The base carries a robot arm and its swivel drive on a pedestal. Datum: swivel axis and underside, x forward.

- Below: four guide sleeves at (±245, ±310), with 45 mm spigots 12 high, each round an M24 bolt. Some customers add M24 bolts at (±325, ±310). A 2 mm sheet pan closes the underside, on seven M6 screws.
- At z 125: the swivel reducer, with a 464 mm spigot 30 deep, a 540 flange and 24 M16 on a 500 circle, reaching 25 in.
- At z 94: a 530 mm sump plate, with 12 M8 and two 8 mm dowels on the same circle. Its drain pipe leaves toward +y at z 68.
- Behind: a 350 x 144 connector plate, and a hood lid at z 185.
- A 35 mm pin on the arm circles at radius 302, its tip at z 207. Stop it just past 170° either side of front, against 40 kN.
- At zero swivel, a 10 mm gauge pin passes through the base at the rear, at z 232, into the arm.

Peak overturning moment is 30 kN m. Coolant splashes it. 1,500 a year.

A hollow body with a ring seat, four feet and a cable box suits ductile iron, sand-cast round one core. At this volume the pattern pays. Most walls are about 14 mm.

The deck between reducer and sump plate is 31 mm thick after milling, so the M16 screws get their full 25 mm of thread. Ribs carry the load from the drum into the feet. With the arm over a corner, the worst of the four bolts sees √((30 / 0.98)² + (30 / 1.24)²) = 39 kN, or 110 MPa in an M24.

Only one sleeve seat locates, at 45 mm. A second is a slot, 2 mm longer, that sets the angle, and the other two are opened to 47, so four sleeves never fight each other.

The stop lug stands at the rear, up to z 248. With 40 kN about 38 mm above the cable box's roof, its 54 x 60 mm root sees about 50 MPa. The base is milled from above and below, and the holes are drilled in a jig. Four 9 mm clamp holes, at (±345, ±270), hold it down for this. At y ±255 the rear two would stand too close to the cable box: the 13 mm head of an M8 fixture screw would reach 2.7 mm into its wall. At ±270 the head clears the wall by 12 mm.

CAD program (CadQuery, mm):

```python
"""Base."""

import math
import cadquery as cq

DRAFT = 1.2  # on sand castings
STOCK = 4  # on their machined faces
CLAMP_HOLE = 9  # through a casting: takes a fixture screw, and later drains it or takes a cable tie
ZERO_D = 10


def polar(r, angle):
    return r * math.cos(math.radians(angle)), r * math.sin(math.radians(angle))


def ring(pcd, count, start=0):
    return [polar(pcd / 2, start + k * 360 / count) for k in range(count)]


def corners(x, y):
    return [(-x, -y), (x, -y), (x, y), (-x, y)]


def prism(x0, x1, y0, y1, r, height, taper, edge=0):
    """A rounded rectangle raised from the rough underside, with draft and a rounded top edge."""
    outline = cq.Sketch().rect(x1 - x0, y1 - y0).vertices().fillet(r)
    block = (
        cq.Workplane("XY", origin=((x0 + x1) / 2, (y0 + y1) / 2, -STOCK))
        .placeSketch(outline)
        .extrude(height, taper=taper)
    )
    return block.faces(">Z").edges().fillet(edge) if edge else block


def box(x0, x1, y0, y1, z0, z1):
    return cq.Workplane("XY", origin=(x0, y0, z0)).box(x1 - x0, y1 - y0, z1 - z0, centered=False)


def turned(profile, at=(0, 0)):
    """Revolves a list of (r, z) about a vertical axis."""
    return cq.Workplane("XZ", origin=(*at, 0)).polyline(profile).close().revolve(360, (0, 0, 0), (0, 1, 0))


def holes(points, d, z0, z1):
    return cq.Workplane("XY", origin=(0, 0, z0)).pushPoints(points).circle(d / 2).extrude(z1 - z0)


REDUCER_OD, REDUCER_SPIGOT, REDUCER_PCD = 540, 464, 500
BASE_BOLTS, SPARE_BOLTS = corners(245, 310), corners(325, 310)
SLEEVE_D = 45
SLEEVE_IN = 12
BASE_D, BASE_SEAT, BASE_WALL, BASE_DECK = 648, 125, 14, 35
BASE_FOOT, FOOT_HIGH = (183, 377, 196, 360), 32
BASE_REAR, REAR_HALF, REAR_HIGH = -420, 252, 185
STOP_LUG = (-342, -280, 29, 248)
ZERO_1_Z = 232
ARCH_HALF, ARCH_HIGH = 140, 125  # the opening behind the connector plate
SUMP_Z = BASE_SEAT - BASE_DECK + STOCK
SUMP_D = 530
SUMP_T = 10
DRAIN_DROP = 16
DRAIN_Z = SUMP_Z - SUMP_T - DRAIN_DROP

# the outside of the casting
base = (
    cq.Workplane("XY", origin=(0, 0, -STOCK))
    .circle(BASE_D / 2)
    .extrude(BASE_SEAT + 2 * STOCK, taper=2)
    .faces(">Z").edges().fillet(10)
)
base = base.union(prism(BASE_REAR, -170, -REAR_HALF, REAR_HALF, 24, REAR_HIGH + 2 * STOCK, DRAFT, 8))
base = base.union(prism(*STOP_LUG[:2], -STOP_LUG[2] - 5, STOP_LUG[2] + 5, 14, STOP_LUG[3] + STOCK, DRAFT, 6))
base = base.cut(turned([
    (0, BASE_SEAT + STOCK), (REDUCER_OD / 2 + 5, BASE_SEAT + STOCK), (REDUCER_OD / 2 + 9, 260), (0, 260),
]))

# feet with their ribs
x0, x1, y0, y1 = BASE_FOOT
foot = (
    prism(x0, x1, y0, y1, 16, FOOT_HIGH + 3 + STOCK, 3, 4)
    .union(prism(x0 + 3, x0 + 31, y0, y1 - 3, 12, BASE_SEAT - 4, 2, 6))
    .union(prism(x0, x1 - 14, y0 + 3, y0 + 31, 12, BASE_SEAT - 4, 2, 6))
)
for blend in ((136, 205, 250, 287), (240, 277, 154, 216)):  # from the ribs into the wall
    foot = foot.union(prism(*blend, 8, BASE_SEAT - 12, 2))
base = base.union(foot.mirror("YZ", union=True).mirror("XZ", union=True))

# the room inside, open underneath and to the rear
inner, deck = BASE_D / 2 - BASE_WALL, BASE_SEAT - BASE_DECK
base = base.cut(turned([
    (0, -STOCK), (inner - 16, -STOCK), (inner - 16, 20), (inner - 2, 34),
    (inner - 4, deck - 10), (inner - 14, deck), (0, deck),
]))
rear_room = prism(
    BASE_REAR + BASE_WALL, -160, BASE_WALL - REAR_HALF, REAR_HALF - BASE_WALL, 50,
    REAR_HIGH + STOCK - BASE_WALL, DRAFT, 8,
).cut(holes([(0, 0)], REDUCER_OD + 2 * (7 + BASE_WALL), deck - 2, deck + 198))
base = base.cut(rear_room)
base = base.cut(box(BASE_REAR - 10, BASE_REAR + 40, -ARCH_HALF, ARCH_HALF, 20, ARCH_HIGH))

# underside and hood face
base = base.cut(box(-450, 450, -450, 450, -10, 0))
base = base.cut(box(BASE_REAR - 10, BASE_REAR + 50, -REAR_HALF - 10, REAR_HALF + 10, REAR_HIGH, REAR_HIGH + STOCK))

# face for the sump plate, reducer seat and reducer face
bore, face = REDUCER_SPIGOT / 2, REDUCER_OD / 2 + 3
base = base.cut(turned([
    (0, SUMP_Z - STOCK - 2), (SUMP_D / 2 + 3, SUMP_Z - STOCK - 2), (SUMP_D / 2 + 3, SUMP_Z), (bore, SUMP_Z),
    (bore, BASE_SEAT - 1), (bore + 1, BASE_SEAT), (face, BASE_SEAT), (face, BASE_SEAT + STOCK), (0, BASE_SEAT + STOCK),
]))

# sleeve seats
for x, y in BASE_BOLTS:
    if (x, y) != BASE_BOLTS[1]:  # one locates, two are relieved
        r = SLEEVE_D / 2 + (y > 0)
        base = base.cut(turned([(0, 0), (r + 1, 0), (r, 1), (r, SLEEVE_IN + 1), (0, SLEEVE_IN + 1)], (x, y)))
base = base.cut(
    cq.Workplane("XY").center(*BASE_BOLTS[1]).slot2D(SLEEVE_D + 2, SLEEVE_D).extrude(SLEEVE_IN + 1)
)  # clocks the base

# holes in the feet
base = base.cut(holes(BASE_BOLTS + SPARE_BOLTS, 50, FOOT_HIGH, FOOT_HIGH + 3))
base = base.cut(holes(BASE_BOLTS + SPARE_BOLTS, 25, 0, FOOT_HIGH))
base = base.cut(holes(corners(345, 270), CLAMP_HOLE, -STOCK, FOOT_HIGH + 3))  # the screws' heads clear the cable box

# reducer screws, M16
base = base.cut(holes(ring(REDUCER_PCD, 24, 7.5), 16, BASE_SEAT - BASE_DECK, BASE_SEAT))

# lid screws, M8
lid_screws = [(BASE_REAR + 28, y) for y in (-200, -90, 90, 200)]
base = base.cut(holes(lid_screws, 8, REAR_HIGH - BASE_WALL - 3, REAR_HIGH))

# panel screws, M6, on the rear wall, as it leans
lean = math.radians(DRAFT)
panel = cq.Plane(origin=(BASE_REAR, 0, -STOCK), xDir=(0, -1, 0), normal=(-math.cos(lean), 0, math.sin(lean)))
base = base.cut(
    cq.Workplane(panel)
    .pushPoints([(x, 82 + y) for x, y in corners(160, 56)])
    .circle(3)
    .extrude(BASE_WALL + 1, both=True)
)

# pan screws, M6
pan_screws = [polar(306, a) for a in (-95, -55, 0, 55, 95)] + [(BASE_REAR + 22, y) for y in (-228, 228)]
base = base.cut(holes(pan_screws, 6, 0, 12)).cut(holes(pan_screws, 5, 0, 14))

# sump screws, M8, and dowels
sump_screws = ring(REDUCER_PCD, 12)
base = base.cut(holes(sump_screws, 8, SUMP_Z, SUMP_Z + 12)).cut(holes(sump_screws, 6.8, SUMP_Z, SUMP_Z + 14.5))
base = base.cut(holes(ring(REDUCER_PCD, 2, -45), 8, SUMP_Z, SUMP_Z + 12))  # centre the sump plate, whose seal runs on a turning cable tube

# drain and zero hole
base = base.cut(cq.Workplane("XZ", origin=(0, BASE_D / 2, DRAIN_Z)).circle(17.5 / 2).extrude(BASE_WALL + 6))
base = base.cut(cq.Workplane("YZ", origin=(STOP_LUG[0], 0, ZERO_1_Z)).circle(ZERO_D / 2).extrude(68))

result = base
```
